This part joins the piston drive of a 96-channel pipettor to the slat on which its pistons hang. Datum: centre of the slat's upper face, y to the rear.
- 96 piston heads, 3 mm wide and 2 mm high, stand on the slat, 12 x 8 at 9 mm.
- Eight silicone cords, 2.5 mm thick and 104 mm long, lie on the rows of heads. Squeezed 18%, they press each head down with about 4 N.
- The slat is 1.9 mm thick. Screw heads under it find room only at x = 0 and ±45, y = ±27.
- The drive's ram stands on top. Two M4 screws come down through it at (±36, 0).
- Ejecting tips pushes up on the slat with 610 N, at (±27, ±18).
- Room: it passes through an opening 113 mm wide whose rear edge is at y = 39.5. At full stroke the drive screw ends at z = 12.1.
- Quantity: 200 a year.

Eight slots in the underside each take a cord and a row of piston heads. They are 4.05 mm deep: 2 mm for the head and 2.05 mm for the 2.5 mm cord, which gives the 18% squeeze. At 3.3 mm wide they clear the heads by 0.15 mm a side, and they run 105.3 mm, just longer than the cords.

The cords push plate and slat apart with 96 x 4 = 384 N. Six M3 screws hold them together at 64 N each. Their threads, like the two M4 ones for the ram, fall midway between slots, where 5.7 mm of metal stands.

The plate is 10 mm thick. That leaves 5.95 mm above the slots and keeps the top 2.1 mm below the drive screw at full stroke. Its outline of 110 x 76 mm passes the opening with 1.5 mm to spare at each side and the rear.

It is milled from aluminium 6061-T6 and anodised. All threads go right through.

The model, in CadQuery:

```python
"""Piston plate."""

import cadquery as cq

WELL = 9
PAD_L = 104
PAD_SLOT = (3.3, 4.05)
PISTON_PLATE = (110, 76, 10)
HEAD_SCREWS = [(x * WELL, y * WELL) for x in (-5, 0, 5) for y in (-3, 3)]
RAM_SCREW_X = 36

plate = (
    cq.Workplane("XY")
    .rect(*PISTON_PLATE[:2])
    .extrude(PISTON_PLATE[2])
    .edges("|Z")
    .fillet(5)
)

# each takes a pad and a row of piston heads
pad_slots = (
    cq.Workplane("XY")
    .rarray(1, WELL, 1, 8)
    .slot2D(PAD_L - 2 + PAD_SLOT[0], PAD_SLOT[0])
    .extrude(PAD_SLOT[1])
)

slat_screws = cq.Workplane("XY").pushPoints(HEAD_SCREWS).circle(3 / 2).extrude(PISTON_PLATE[2])
ram_screws = (
    cq.Workplane("XY")
    .pushPoints([(-RAM_SCREW_X, 0), (RAM_SCREW_X, 0)])
    .circle(4 / 2)
    .extrude(PISTON_PLATE[2])
)

result = plate.cut(pad_slots).cut(slat_screws).cut(ram_screws)
```
